- Joins an upright lever to the quarter-turn valve for filtered water at the left end of a tap's barrel, and hides the valve.
- Distances along the valve's axis, outward from the end of the barrel's 48 mm cover ring.
- Valve spindle: 8 mm spline of 20 teeth from 8 to 19.5 mm, with a groove 4.2 mm wide and 6.6 mm across its floor, centred at 14 mm. The valve's fixed collar, 12.4 mm across, ends at 6 mm.
- Lever: an M8 rod, square to the axis at 22.5 mm. Its grip stands on a 12 mm cushion, 26 mm above the axis.
- Rubber plug: fits a 6 mm hole in the hub's back, and closes the way to the screw that holds the hub.
- The lever turns 90 degrees. Someone may pull its end, 106 mm from the axis, with 100 N against the valve's stop.
- No water inside; splashes outside. Bright finish, low cost, 20,000 a year.

Since the hub stays dry, it can be a zinc die casting, cheaper than brass at this volume. It is coppered, then nickel and chrome plated.

Outside it is a 45 mm ball that flares to 48 mm to match the cover ring, with a 1 mm gap for turning. Inside it is hollow, with about 3.5 mm of wall over the ball, and 1.5 degrees of draft lets the core out.

A 17 mm boss in the middle has a cored hole, broached to the spline over 11.5 mm. The hole runs 12 mm further, which leaves room for chips. A 100 N pull is 10.6 N m; on the 7.3 mm of teeth outside the groove that is about 48 MPa. An M4 grub screw from behind the tap seats in the groove and keeps the hub on. A lug on the boss gives it thread.

A 12 mm neck carries the lever, and a pad beneath it gives the M8 rod 11 mm of thread.

The model, in FreeCAD:

```python
"""Filter hub. Its origin is the middle of its rim, 1 mm outward from the cover ring's end; x points outward, and z up along the lever."""

import FreeCAD as App
import Part
from FreeCAD import Vector
from math import cos, radians, sin, tan

BARREL_D = 48
BARREL_LEFT = -30
DOME_R, HUB_GAP = 24.3, 0.8  # a ball of their sum hollows the rim, as on the tap's mixer hub, which turns over a dome
VALVE_UP = 30
SPLINE_D, SPLINE_TEETH, SPLINE_L = 8, 20, 11.5
SPLINE_GROOVE_Z = 24.5
VALVE_FACE = -34
COVER_L = 14.5
HUB_BALL_D, HUB_BALL_X = 45, 12
HUB_PIVOT = 10  # that ball's centre, behind the rim
HUB_ROOM_D, HUB_BOSS_D, HUB_CORE_D, HUB_CORE_END, HUB_DRAFT = 38, 17, 7.2, 30.5, 1.5
FILTER_RIM_X = BARREL_LEFT - COVER_L - 1
LEVER_X, LEVER_NECK_D, LEVER_NECK_TOP, LEVER_NECK_BLEND = 21.5, 12, 26, 4
ROD_D = 8
ROD_DEPTH = 12
ROD_DRILL, ROD_TAPPED, ROD_DRILLED = 6.8, 14, 16  # the rod's hole
PAD_W, PAD_Z, LUG_W, LUG_REACH = 11, 15, 6, 11.5
SCREW_D = 4
PLUG_D = 6
FILTER_BOSS = FILTER_RIM_X - (VALVE_FACE - VALVE_UP + SPLINE_L)
FILTER_SCREW = FILTER_RIM_X - (VALVE_FACE - SPLINE_GROOVE_Z) + HUB_PIVOT

X = Vector(1, 0, 0)
Y = Vector(0, 1, 0)
Z = Vector(0, 0, 1)


def drilled(d, depth, angle):
    """The room that a drill leaves, down from the origin."""
    point = d / 2 / tan(radians(angle / 2))
    shank = Part.makeCylinder(d / 2, depth, Vector(), -Z)
    return shank.fuse(Part.makeCone(d / 2, 0, point, Vector(0, 0, -depth), -Z))


def drafted_block(x, y, z, width, height, length):
    """A block along x, centred on (y, z) and widening by the hub's draft."""
    growth = 2 * length * tan(radians(HUB_DRAFT))

    def rectangle(x, width, height):
        w, h = width / 2, height / 2
        corners = [(-w, -h), (w, -h), (w, h), (-w, h), (-w, -h)]
        return Part.makePolygon([Vector(x, y + dy, z + dz) for dy, dz in corners])

    ends = [rectangle(x, width, height), rectangle(x + length, width + growth, height + growth)]
    return Part.makeLoft(ends, True, True)


def make_hub_outside():
    def on_ball(angle):
        a = radians(angle)
        return Vector(HUB_BALL_X + HUB_BALL_D / 2 * cos(a), HUB_BALL_D / 2 * sin(a), 0)

    # the flare leaves the ball tangentially and ends at the rim
    start, end = on_ball(92), Vector(1, BARREL_D / 2, 0)
    normal = Vector(cos(radians(92)), sin(radians(92)), 0)
    chord = end - start
    flare_r = chord.dot(chord) / (2 * chord.dot(normal))
    centre = start + normal * flare_r
    to_middle = (start + end) * 0.5 - centre
    middle = centre + to_middle * (flare_r / to_middle.Length)

    profile = Part.Wire([
        Part.Arc(on_ball(0), on_ball(46), start).toShape(),
        Part.Arc(start, middle, end).toShape(),
        Part.makePolygon([end, Vector(0, BARREL_D / 2, 0), Vector(), on_ball(0)]),
    ])
    body = Part.Face(profile).revolve(Vector(), X, 360)

    neck = Part.makeCylinder(LEVER_NECK_D / 2, LEVER_NECK_TOP, Vector(LEVER_X, 0, 0))
    neck.rotate(Vector(LEVER_X, 0, 0), Z, 180)  # turns its seam line towards the rim
    body = body.fuse(neck)
    # the seam between ball and neck
    around = App.BoundBox(LEVER_X - 3.5, -3, 15, LEVER_X + 3.5, 3, 23)
    seam = [e for e in body.Edges if around.isInside(e.CenterOfMass)]
    return body.makeFillet(LEVER_NECK_BLEND, seam)


def make_hub_room(mouth, screw_x):
    """What the slide forms: the hollow, less the boss, the screw's lug and the pad under the lever."""
    draft = tan(radians(HUB_DRAFT))
    r = HUB_ROOM_D / 2
    shoulder = Vector(HUB_BALL_X, r, 0)
    middle = Vector(HUB_BALL_X + r * cos(radians(45)), r * sin(radians(45)), 0)
    end = Vector(HUB_BALL_X + r, 0, 0)
    profile = Part.Wire([
        Part.makePolygon([Vector(), Vector(0, r + HUB_BALL_X * draft, 0), shoulder]),
        Part.Arc(shoulder, middle, end).toShape(),
        Part.makeLine(end, Vector()),
    ])
    hollow = Part.Face(profile).revolve(Vector(), X, 360)
    dome = Part.makeSphere(DOME_R + HUB_GAP, Vector(-HUB_PIVOT, 0, 0), X)  # hollows the rim
    boss = Part.makeCone(HUB_BOSS_D / 2, HUB_BOSS_D / 2 + HUB_ROOM_D * draft, HUB_ROOM_D, Vector(mouth, 0, 0), X)
    lug = drafted_block(screw_x - LUG_W / 2, -LUG_REACH / 2, 0, LUG_REACH, LUG_W, HUB_ROOM_D - LUG_W)
    pad = drafted_block(LEVER_X - PAD_W / 2, 0, PAD_Z + ROD_DEPTH / 2, PAD_W, ROD_DEPTH, HUB_ROOM_D / 2)
    core_l = HUB_CORE_END - mouth
    core = Part.makeCone(HUB_CORE_D / 2, HUB_CORE_D / 2 - core_l * draft, core_l, Vector(mouth, 0, 0), X)
    core = core.makeFillet(1, [max(core.Edges, key=lambda e: e.CenterOfMass.x)])
    return hollow.fuse(dome).cut(boss).cut(lug).cut(pad).fuse(core).removeSplitter()


def make_hub(mouth, screw_x):
    rod = Part.makeCylinder(ROD_D / 2, ROD_TAPPED, Vector(LEVER_X, 0, LEVER_NECK_TOP), -Z)
    drill = drilled(ROD_DRILL, ROD_DRILLED, 118)
    drill.translate(Vector(LEVER_X, 0, LEVER_NECK_TOP))
    screw = Part.makeCylinder(SCREW_D / 2, HUB_BALL_D, Vector(screw_x, 0, 0), -Y)
    plug = Part.makeCylinder(PLUG_D / 2, HUB_BALL_D, Vector(screw_x, -LUG_REACH - 1, 0), -Y)
    return (
        make_hub_outside()
        .cut(make_hub_room(mouth, screw_x))
        .cut(rod)
        .cut(drill)
        .cut(screw)
        .cut(plug)
    )


def spline_outline():
    """Socket for the valve's 8 mm spline of 20 teeth, as (x, y) corners."""
    step, root, tip = 360 / SPLINE_TEETH, SPLINE_D / 2 + 0.05, SPLINE_D / 2 - 0.4
    return [(r * cos(radians(k * step + a)), r * sin(radians(k * step + a))) for k in range(SPLINE_TEETH) for r, a in ((root, -4), (tip, 0), (root, 4))]


corners = [Vector(FILTER_BOSS, y, z) for y, z in spline_outline()]
spline = Part.Face(Part.makePolygon(corners + corners[:1])).extrude(X * SPLINE_L)

result = make_hub(FILTER_BOSS, FILTER_SCREW - HUB_PIVOT).cut(spline).removeSplitter()
Part.show(result)
```
